Users press this button with a palm to open a washroom tap. It sits on a push rod whose end is 5.45 mm across and 7.5 mm long, with two flats 4 mm apart centred 3.5 mm up that length, and it tapers to 4.1 mm across over its last 1.2 mm. The foot of this end is the datum. A stop bush, 10 mm across flats, meets the cap at datum level at the end of the push, and a 16 mm spring presses there with up to 18 N. At rest the cartridge's head, 24.5 mm across, reaches to 8.5 mm below the datum, and a 29 mm flange lies 22.7 mm below; the cap travels up to 8 mm towards them. It takes 150 N from above or from the side, and daily descaler. A caretaker must be able to remove it with a small key, from a side the user doesn't see. We need 20,000 a year.

A round, bright button that takes descaler and palms is turned from CW617N brass, polished and chromed.

Its inside is a plain step. A 25 mm bore, 11 mm deep, covers the head by 2.5 mm at rest with 0.25 mm of clearance all round. At full travel the skirt still stands 3.7 mm above the flange. The bore's flat ceiling takes the spring and meets the stop bush.

The rod enters a reamed 5.5 mm hole, and its end bears on the hole's floor, so the palm's force does not load the fixing screw. That screw is an M3 x 8 set screw at the back, with its tip on one of the rod's flats. The hole is opened to 3.2 mm outside a radius of 9.5 mm, so only the inner part needs tapping and the screw sits well below the surface.

Outside, the cap flares from 27.5 to 31.8 mm and ends in a 3.5 mm dome, which gives the palm a broad face without sharp edges.

The model, in FreeCAD:

```python
"""Cap. Heights are from the edge of its skirt, 11 mm below the datum at the foot of the rod's end."""

import math

import FreeCAD as App
import Part
from FreeCAD import Vector

SKIRT_D = 27.5
CAP_D = 31.8
CAP_H = 17.5
DOME = 3.5
CAP_EDGE = 0.5
CAP_BORE, CAP_DEPTH, CAP_HOLE, CAP_HOLE_L, CAP_CHIPS = 25, 11, 5.5, 7.5, 0.5
SCREW_D = 3
SCREW_Z, SCREW_CLEAR_D, SCREW_SEAT = 14.5, 3.2, 9.5  # its hole at the back, counterbored down to this radius

DOME_R = ((CAP_D / 2) ** 2 + DOME ** 2) / (2 * DOME)
CAP_PILOT, CAP_FLOOR = CAP_HOLE - 0.2, CAP_DEPTH + CAP_HOLE_L

foot = Vector(0, 0, 0)
skirt = Vector(SKIRT_D / 2, 0, 0)
rim = Vector(CAP_D / 2, 0, CAP_H)
top = Vector(0, 0, CAP_H + DOME)
half = math.asin(CAP_D / 2 / DOME_R) / 2
middle = top + Vector(DOME_R * math.sin(half), 0, DOME_R * (math.cos(half) - 1))

profile = Part.Wire([
    Part.LineSegment(foot, skirt).toShape(),
    Part.LineSegment(skirt, rim).toShape(),
    Part.Arc(rim, middle, top).toShape(),
    Part.LineSegment(top, foot).toShape(),
])
cap = Part.Face(profile).revolve(Vector(0, 0, 0), Vector(0, 0, 1), 360)

side = [f for f in cap.Faces if isinstance(f.Surface, Part.Cone)][0]
cap = cap.makeFillet(CAP_EDGE, [e for e in side.Edges if isinstance(e.Curve, Part.Circle)])

for d, depth in ((CAP_BORE, CAP_DEPTH), (CAP_HOLE, CAP_FLOOR - CAP_CHIPS), (CAP_PILOT, CAP_FLOOR)):
    cap = cap.cut(Part.makeCylinder(d / 2, depth))

for d, start in ((SCREW_D, 0), (SCREW_CLEAR_D, SCREW_SEAT)):
    cap = cap.cut(Part.makeCylinder(d / 2, CAP_D, Vector(-start, 0, SCREW_Z), Vector(-1, 0, 0)))

result = cap
Part.show(result)
```
